- The fixed half of a hinge that lets a drone's arm fold 90 degrees down.
- Datum: centre of the joint face; x outward along the arm, z up.
- Inboard: a round 40 mm spigot that ends at x = -12, with a 3.2 mm cross hole along y at x = -23.
- Hinge pin along y at x = 8.4, z = -14, with a 10 mm head at -y and an 8 mm shank.
- Between the pin's supports: a 10 mm tongue centred on y = 0, a 1 mm friction plate on each side, and a spring stack 1.9 mm high on the -y side.
- A locking sleeve with an M52 x 3 thread engages from x = -12 to 0. From x = 5 outward its bore is 48.8 mm.
- Three leads pass in an 18 mm way centred at z = 5.
- Load: 130 N upward at x = 477.
- Outdoors, wet. 1,200 needed yearly.

Nearly everything here is round about the arm's axis, so the half is turned from 6061-T6 bar, and the ears, cable way and slit are then milled.

A 40.1 mm bore takes the spigot for 40 mm. The wall round it is about 3 mm, and a slit lug with two M3 screws closes it. Two M3 cross screws stop the joint from turning or pulling off. The 12 mm floor carries the thread outside and the cable way inside.

Lift makes 130 N x 0.469 m = 61 N·m about the pin. It presses the faces together above the pin and pulls the ears outward with about 1.7 kN. The ears are 5.2 and 5.5 mm thick, with holes of 10 and 8 mm, so the stepped pin goes in from one side.

The ears are trimmed to 48.2 mm diameter to pass inside the sleeve. This leaves only about 1 mm under the larger hole at its outer edge, the part's thinnest place.

CAD program (build123d, mm):

```python
"""Inner fold."""

from functools import cache
from build123d import *

CLEAR = {3: 3.4, 4: 4.5, 5: 5.5}
LEAD_IN = 0.5  # chamfer at the mouth of a seat
SPIGOT_D = 40
BODY_D = 46
SEAT_PLAY = 0.1
SPIGOT_SEAT = SPIGOT_D + SEAT_PLAY
INNER_L = 52
INNER_FLOOR = 12
CABLE_BORE, CABLE_Z, BELL_MOUTH = 18, 5, 1.5  # the cable way lies above the hinge
THREAD_D = 52
THREAD_L = 12
PIVOT_X = 8.4
PIVOT_Z = -14
TONGUE = 5
FRICTION_T = 1
EAR_D = 48.2
EAR_R = 8.4
NEAR_EAR, FAR_EAR, EAR_HOLES = (-13.5, -8.3), (TONGUE + FRICTION_T, 11.5), (10, 8)  # from and to along y; the reamed hole in each
LUG_D, LUG_LEN, LUG_HALF, LUG_FILLET, LUG_Z, LUG_SCREWS = 64, 22, 7, 4.2, -27.5, (5.5, 16.5)
SLIT, SAW_D, SLIT_Z, SLIT_RUN = 2, 50, -19, 20
INNER_CROSS = -23


def turned(profile, axis=Axis.Z):
    """A solid of revolution from (radius, height) corners."""
    with BuildPart() as body:
        with BuildSketch(Plane.XZ):
            Polygon(*(profile if axis == Axis.Z else [(h, r) for r, h in profile]), align=None)
        revolve(axis=axis)
    return body.part


def rod(d, a, b):
    return Solid.make_cylinder(d / 2, (Vector(b) - Vector(a)).length, Plane(origin=a, z_dir=Vector(b) - Vector(a)))


def clamp_hole(x, z):
    """Across a slit lug: clear in the near half, tapped M3 in the far half."""
    return [rod(CLEAR[3], (x, -LUG_HALF, z), (x, 0, z)), rod(3, (x, 0, z), (x, LUG_HALF, z))]


def lug_section():
    """The fold's body with its clamp lug, across the arm."""
    with BuildSketch() as section:
        Circle(BODY_D / 2)
        Rectangle(2 * LUG_HALF, LUG_D, align=(Align.CENTER, Align.MAX))
        fillet([v for v in section.vertices() if abs(abs(v.X) - LUG_HALF) < 0.01 and v.Y > -BODY_D / 2], LUG_FILLET)
        Circle(LUG_D / 2, mode=Mode.INTERSECT)
    return section.sketch


def fold_half(profile, mouth, way, cross):
    """A turned half with its slit clamp lug at the mouth, from which the body runs that way along x."""
    with BuildPart() as half:
        add(turned(profile, Axis.X))
        with BuildSketch(Plane.YZ.offset(mouth)):
            add(lug_section())
            Circle(BODY_D / 2 - 1, mode=Mode.SUBTRACT)
        extrude(amount=way * LUG_LEN)
        with BuildSketch(Plane.XZ):
            with Locations((mouth, SLIT_Z - SAW_D / 2)):
                SlotCenterToCenter(2 * SLIT_RUN, SAW_D)
        extrude(amount=SLIT / 2, both=True, mode=Mode.SUBTRACT)
        for x in LUG_SCREWS:
            add(clamp_hole(mouth + way * x, LUG_Z), mode=Mode.SUBTRACT)
        add(rod(3, (cross, -BODY_D, 0), (cross, BODY_D, 0)), mode=Mode.SUBTRACT)
    return half.part


def cable_way(start, end, both):
    """Along x, with a bell mouth at its end, or at both."""
    bore, flare = CABLE_BORE / 2, BELL_MOUTH * (1 if end > start else -1)
    first = [(bore + BELL_MOUTH, start), (bore, start + flare)] if both else [(bore, start)]
    return Pos(0, 0, CABLE_Z) * turned([(0, start), *first, (bore, end - flare), (bore + BELL_MOUTH, end), (0, end)], Axis.X)


@cache
def make_inner_fold():
    body, seat, crest = BODY_D / 2, SPIGOT_SEAT / 2, THREAD_D / 2
    profile = [(seat + LEAD_IN, -INNER_L), (body, -INNER_L), (body, -THREAD_L), (crest, -THREAD_L), (crest, EAR_D / 2 - crest), (EAR_D / 2, 0),
               (0, 0), (0, -INNER_FLOOR), (seat, -INNER_FLOOR), (seat, LEAD_IN - INNER_L)]
    with BuildPart() as ears:
        for (start, end), hole in zip((NEAR_EAR, FAR_EAR), EAR_HOLES):
            with BuildSketch(Plane.XZ.offset(-end)):
                with Locations((0, PIVOT_Z)):
                    SlotCenterToCenter(2 * PIVOT_X, 2 * EAR_R)
                with Locations((PIVOT_X, PIVOT_Z)):
                    Circle(hole / 2, mode=Mode.SUBTRACT)
            extrude(amount=end - start)
        add(rod(EAR_D, (0, 0, 0), (BODY_D, 0, 0)), mode=Mode.INTERSECT)
    with BuildPart() as half:
        add(fold_half(profile, -INNER_L, 1, INNER_CROSS))
        add(cable_way(-INNER_FLOOR, 0, False), mode=Mode.SUBTRACT)
        add(ears.part)
    return half.part


result = make_inner_fold()
```
